The shaft of a drone's outrunner motor ties the spinning bell to two ball bearings; it carries 120 N of lift and 30 N of bearing preload at up to 6,300 rpm, but no drive torque, because the propeller is screwed to the bell. Going down from the bell's top face, the bell's bore of 10.00 mm runs to 7.5 mm, the bearings of 10 mm bore fill 7.5 to 13.5 and 28 to 34 mm with a loose spacer between them, a 0.5 mm shim follows, then a DIN 471 circlip 10 x 1, and the room ends at 40 mm. Above the face sits a propeller hub 7.5 mm thick, whose 14.1 mm bore needs centring; the motor works outdoors, and we make 360 a year.

Lift pulls the bell up, so the shaft gets a head, 14 mm across and 2 high, above the bell. The pull then doesn't rely on the press fit, and the head also centres the propeller hub.

It is turned from 420 stainless, hardened and then ground. Rain won't rust it quickly, and grinding brings the seats to size: 10.005 mm under the bearings and 10.03 mm in the bell, where it must grip.

The circlip's groove is 9.6 mm across and 1.1 wide, right below the shim. Its shoulder has 6.2 mm² and takes 150 N, or 24 MPa. A land of 0.9 mm remains below it, and the shaft ends 36.5 mm under the bell's face, 3.5 mm clear of the floor.

With no torque to carry, the core can go. A 5 mm bore from below, 33.5 mm deep, saves about 5 g and stops 5 mm short of the head's top.

The part in build123d (millimetres):

```python
"""Motor shaft, along z with its head up; the bell's top face lies at z = 49."""

import math
from build123d import *

BELL_TOP = 49
BEARING = (10, 22, 6)  # 6900-2RS with C3 clearance, since both rings of the lower one are pressed
BEARING_ZS = (15, 35.5)
CARRIER_TOP = BEARING_ZS[1] + BEARING[2]
SHAFT_END, SHAFT_HEAD, SHAFT_PRESS, JOURNAL_D = 12.5, (14, 2), 0.03, BEARING[0] + 0.005  # the journal has the tolerance k5
SHAFT_BORE, SHAFT_BORE_TOP = 5, 46  # to save weight
SHIM_T = 0.5
GROOVE_D = 9.6
GROOVE_W = 1.1
GROOVE_TOP = BEARING_ZS[0] - SHIM_T
UP = (Align.CENTER, Align.CENTER, Align.MIN)


def outline(points):
    """A flat outline through (x, y) or (x, y, corner radius)."""
    if sum(a[0] * b[1] - a[1] * b[0] for a, b in zip(points, [*points[1:], points[0]])) < 0:
        points = points[::-1]
    corners = []
    for before, (x, y, *radius), after in zip([points[-1], *points], points, [*points[1:], points[0]]):
        back, on = (Vector(p[0] - x, p[1] - y).normalized() for p in (before, after))
        setback = radius[0] / math.tan(math.radians(back.get_angle(on) / 2)) if radius else 0
        corners.append((Vector(x, y) + back * setback, Vector(x, y) + on * setback, -back))
    with BuildSketch(mode=Mode.PRIVATE) as sketch:
        with BuildLine():
            for (start, end, tangent), following in zip(corners, [*corners[1:], corners[0]]):
                if start != end:
                    TangentArc(start, end, tangent=tangent)
                if end != following[0]:
                    Line(end, following[0])
        make_face()
    return sketch.sketch


def half_section(points):
    """The half section (radius, z) of a turned piece."""
    return Plane.XZ * outline(points)


def drill(points, d, z0, z1, plane=Plane.XY):
    """Holes along a plane's normal, from z0 to z1."""
    with Locations(*[plane.location * Pos(x, y, z0) for x, y in points]):
        Cylinder(d / 2, z1 - z0, align=UP, mode=Mode.SUBTRACT)


CENTRE = [(0, 0)]

r, press = JOURNAL_D / 2, (BEARING[0] + SHAFT_PRESS) / 2
with BuildPart() as shaft:
    revolve(half_section([(0, SHAFT_END), (r - 0.3, SHAFT_END), (r, SHAFT_END + 0.3), (r, GROOVE_TOP - GROOVE_W), (GROOVE_D / 2, GROOVE_TOP - GROOVE_W), (GROOVE_D / 2, GROOVE_TOP),
                          (r, GROOVE_TOP), (r, CARRIER_TOP), (press, CARRIER_TOP + 0.3), (press, BELL_TOP), (SHAFT_HEAD[0] / 2, BELL_TOP),
                          (SHAFT_HEAD[0] / 2, BELL_TOP + SHAFT_HEAD[1]), (0, BELL_TOP + SHAFT_HEAD[1])]), Axis.Z)
    drill(CENTRE, SHAFT_BORE, SHAFT_END, SHAFT_BORE_TOP)

result = shaft.part
```
